- Links the chest of a load-carrying body frame to its left shoulder.
- Datum: the body's middle, at hip height; x to the rear, y to the right, z up.
- It starts at (-155, 0, 558), end to end with its counterpart in a welded sleeve of 12.2 mm bore.
- It passes through a 12.2 mm hole in an upright chest tube at y = -92 and is welded there.
- On the shoulder it runs level, fore and aft, at y = -190, z = 630. A 20 mm sleeve is welded along its inboard side, centred on y = -174, from x = -58 to 10.
- A shoulder cap stands on top, held by two upright M4 bolts at x = -46 and 13.
- Load: about 51 N forward at the sleeve in a step, from 30 kg hung on the chest.
- The frame around it is titanium. Outdoors.
- 20 a year.

The 12.2 mm holes set the outside at 12 mm, and welding to a titanium frame sets the metal: grade 2, which bends and welds well. The wall is 1.5 mm.

From the chest tube to the sleeve the line of force is offset by about 110 mm, so 51 N gives 5.6 N m. A 12 x 1.5 tube has 116 mm³, which makes 48 MPa, against a yield near 275.

One tube with two bends of 30 mm radius does the whole run: level across the chest to y = -122, then slanting up, outward and back, then level over the shoulder. The second bend ends at x = -58, so the sleeve lies on straight tube. The tube ends at x = 22, beyond the rear bolt. Two 4.3 mm holes are drilled through in a jig after bending, since drilled earlier they would move with the bend.

The part in CadQuery (millimetres):

```python
"""Collar tube left."""

import cadquery as cq

LEFT = -1
FRONT_X = -155
HOOP_D, HOOP_WALL, HOOP_BEND = 12, 1.5, 30
COLLAR_Z, COLLAR_OUT, SHOULDER_Y, SHOULDER_Z, SHOULDER_X = 558, 122, 190, 630, (-72, 22)
SHOULDER_BOLTS, SHOULDER_HOLE = (-46, 13), 4.3


def sided(corners, side):
    return [(x, side * y, z) for x, y, z in corners]


COLLAR = [(FRONT_X, 0, COLLAR_Z), (FRONT_X, COLLAR_OUT, COLLAR_Z), (SHOULDER_X[0], SHOULDER_Y, SHOULDER_Z), (SHOULDER_X[1], SHOULDER_Y, SHOULDER_Z)]
side = LEFT

path = cq.Wire.makePolygon([cq.Vector(*c) for c in sided(COLLAR, side)]).fillet(HOOP_BEND)
tube = (
    cq.Workplane("XZ", origin=COLLAR[0])
    .circle(HOOP_D / 2)
    .circle(HOOP_D / 2 - HOOP_WALL)
    .sweep(path)
)

holes = (
    cq.Workplane("XY", origin=(0, 0, SHOULDER_Z + HOOP_D))
    .pushPoints([(x, side * SHOULDER_Y) for x in SHOULDER_BOLTS])
    .circle(SHOULDER_HOLE / 2)
    .extrude(-2 * HOOP_D)
)

result = tube.cut(holes)
```
